Each rotor pod of a drone has a motor above and one below, and needs a cover over each half against rain and spray: 720 a year. Measured from the rotor axis and the pod's mid-plane, where two covers meet, a motor plate has its face at 38 mm, with M3 threads on a 70 mm radius at 30, 150, 210 and 330° from the outward direction, where its rounded corners reach 79.8 mm from the axis. The motor stands on it, 118 mm across, and its shell spins from 53 mm up. A speed controller on each side is 72 mm long, reaches 30 mm from the mid-plane and has fins from 65 to 84 mm out, which must stay in the rotor's wash. The arm's neck, 53 mm round, comes in on the inner side. The propeller sweeps from about 80 mm up.

Seven hundred and twenty a year pay for a mould, and they need only one if the same cover fits above and below. So I keep it symmetrical about the arm. Glass-filled PA6 in a flame-retardant grade suits a shell around power electronics.

The shell is 2 mm thick, about 174 mm over its rounded corners, cut in to 67 mm from the axis at the sides and 55 mm high. A 121 mm opening clears the spinning motor by 1.5 mm. The neck and the controllers sit in notches that open at the seam, so the mould parts straight, without slides; the outer walls have 3° of draft. The fins stand out through the side notches into the wash.

Four bosses reach down to the plate, with a 3 mm floor under each screw head and wells wide enough for the heads. Three slots at the outer end, half in each cover, let air through.

The shoulder where the outer wall turns in toward the motor lies 37 mm up (`POD_BELT`), so the shell passes the four corners of the motor plate with 1 mm to spare. A shoulder at 36 mm would leave only 0.04 mm. A moulding of this size varies by more than that, so some covers would catch on the corners before their bosses seat.

The part in CadQuery (millimetres):

```python
"""Pod cover."""

import math
import cadquery as cq


def sin(degrees):
    return math.sin(math.radians(degrees))


def cos(degrees):
    return math.cos(math.radians(degrees))


def tan(degrees):
    return math.tan(math.radians(degrees))


CLEAR = {3: 3.4, 4: 4.5, 5: 5.5, 6: 6.6}  # clearance holes, ISO 273 medium
POD_R, POD_ROUND, POD_BELT, POD_H, POD_TOP_FLAT, POD_WALL, POD_SIDE = 88, 14, 37, 55, 62.5, 2, 67  # the belt lies high enough to clear the corners of the motor plate by 1
PLATE_T = 4
PLATE_Z = 34
NECK_D = 53
COVER_SCREWS = [(70 * cos(a), 70 * sin(a)) for a in (30, 150, 210, 330)]
COVER_SEAT, COVER_FLOOR, POD_SEAM = PLATE_Z + PLATE_T, 3, 0.2
MOTOR_D = 118
ESC_L = 72
ESC_H = 60
ESC_PLAY = 0.5
SHELL_DRAFT = 3


def pod_body(inset):
    belt, draft = POD_R * cos(30), POD_BELT / 2 * tan(SHELL_DRAFT)
    rows = []
    for z, flat, radius in (
        (POD_SEAM, belt + draft, POD_ROUND + draft),
        (POD_BELT - inset / 3, belt - draft, POD_ROUND - draft),
        (POD_H - inset, POD_TOP_FLAT + inset / 2, POD_TOP_FLAT - 8),
    ):
        row = cq.Sketch().regularPolygon((flat - inset) / cos(30), 6).vertices().fillet(radius - inset)
        rows.append(row.moved(cq.Location(cq.Vector(0, 0, z))))
    body = cq.Workplane("XY").placeSketch(*rows).loft(ruled=True)

    # the two sides lean in by the draft
    low = POD_SIDE - inset
    high = low - POD_R * tan(SHELL_DRAFT)
    sides = (
        cq.Workplane("YZ")
        .polyline([(-low, 0), (low, 0), (high, POD_R), (-high, POD_R)])
        .close()
        .extrude(POD_R, both=True)
    )
    return body.intersect(sides)


def screw_cones(radius, z):
    """A drafted cone at each of the cover's screws, standing on height z."""
    cone = cq.Solid.makeCone(radius, radius + 20 * tan(1), 20)
    return (
        cq.Workplane("XY", origin=(0, 0, z))
        .pushPoints(COVER_SCREWS)
        .eachpoint(lambda loc: cone.moved(loc), True, combine=True)
    )


def pod_wells():
    """The room over the heads of the cover's screws."""
    return screw_cones(3.3, COVER_SEAT + COVER_FLOOR)


cover = screw_cones(5, COVER_SEAT).intersect(pod_body(POD_WALL / 2))
cover = cover.union(pod_body(0).cut(pod_body(POD_WALL)))
cover = cover.cut(cq.Workplane("XY").circle(MOTOR_D / 2 + 1.5).extrude(POD_R))
cover = cover.cut(
    cq.Workplane("YZ", origin=(-POD_R, 0, 0)).circle(NECK_D / 2 + 0.5).extrude(25, both=True)
)

# notches for the speed controllers
high = ESC_H / 2 + ESC_PLAY
top = ESC_L / 2 + ESC_PLAY
bottom = top + high * tan(1)
cover = cover.cut(
    cq.Workplane("XZ")
    .polyline([(-bottom, 0), (bottom, 0), (top, high), (-top, high)])
    .close()
    .extrude(POD_R, both=True)
)

cover = cover.cut(pod_wells())
cover = cover.cut(
    cq.Workplane("XY").pushPoints(COVER_SCREWS).circle(CLEAR[3] / 2).extrude(POD_R)
)

# cooling slots on the seam
cover = cover.cut(
    cq.Workplane("YZ").pushPoints([(-20, 0), (0, 0), (20, 0)]).slot2D(15, 4).extrude(POD_R)
)

result = cover
```
